Heat from a drive board has to reach an aluminium cover across a 1.6 mm gap, with less than 1 K of rise per watt. The cover's flat face there is 42 mm across; beyond it the cover drops away.

Taking the centre of that face as origin, two sockets pass through: 10.2 × 5.2 mm at (-7.5, -8), and 13.15 × 8.8 mm at (-8, 5.9). Two lamps at (-2, 16) and (-2, -16) have flanges 3.8 mm across and 1 mm high. The cover's openings are 0.5 mm larger than the sockets on each side, and dust should not get in that way.

The gap varies a little from unit to unit, and the board must not be bent when the cover is screwed on. It should stay in place while the cover goes on, and come away for service. We need 500 a year.

A gap that varies calls for something soft. I use a silicone sheet 2 mm thick, squeezed by 0.4 mm, so it touches both faces without loading the board much. Its own tack holds it while the cover goes on.

It fills the whole 42 mm face. Less the openings, that leaves about 1,180 mm². With a 3 W/mK grade the resistance is 0.0016 / (3 × 0.00118) = 0.45 K/W, under half of what is allowed.

The socket windows have only 0.1 mm of play a side, tighter than the cover's 0.5 mm, so the pad closes most of the slits that the cover leaves. Along one side of the larger socket about 1.5 mm stays open, because its latch ramp has to pass. The lamp holes are 4 mm, round the flanges, which are lower than the squeezed pad and so don't hold the cover off.

The pad is cut from a roll on a steel-rule die, rim and windows in one stroke. Such a die is cheap enough for 500 a year, and it keeps the windows in place with each other.

The part in CadQuery (millimetres):

```python
"""Gap pad."""

import cadquery as cq

WELL_D = 42
PAD_T = 2
PAD_PLAY = 0.1
POWER_SOCKET = dict(body=(10.2, 5.2, 10.7), offset=0, pins=2, pitch=5, hole=1.8, spot=(-7.5, 8, 0))  # XT30
SIGNAL_SOCKET = dict(body=(13.15, 7.4, 9.9), offset=0.3, pins=3, rows=2, pitch=3, hole=1.02, pegs=[(-6, -2.44, 1.02), (6, -2.44, 1.02)], ramp=1.4,
                     spot=(-8, -5.5, 0))  # Micro-Fit 43045-0612
LAMPS = [dict(pins=2, pitch=2.54, hole=0.9, spot=(-2, y, 0)) for y in (16, -16)]
LAMP_FLANGE_D = 3.8


def window(socket, play):
    """Middle and size of a socket's window in the cover or the pad; the board faces the other way, so its y is their -y."""
    (x, y, _), (length, width, _), ramp = socket["spot"], socket["body"], socket.get("ramp", 0)
    return (x, -y - socket["offset"] + ramp / 2), (length + 2 * play, width + ramp + 2 * play)


LAMP_SPOTS = [(lamp["spot"][0], -lamp["spot"][1]) for lamp in LAMPS]

pad = cq.Workplane("XY").circle(WELL_D / 2)
for middle, size in (window(socket, PAD_PLAY) for socket in (POWER_SOCKET, SIGNAL_SOCKET)):
    pad = pad.pushPoints([middle]).rect(*size)
pad = pad.pushPoints(LAMP_SPOTS).circle(LAMP_FLANGE_D / 2 + PAD_PLAY).extrude(PAD_T)

result = pad
```
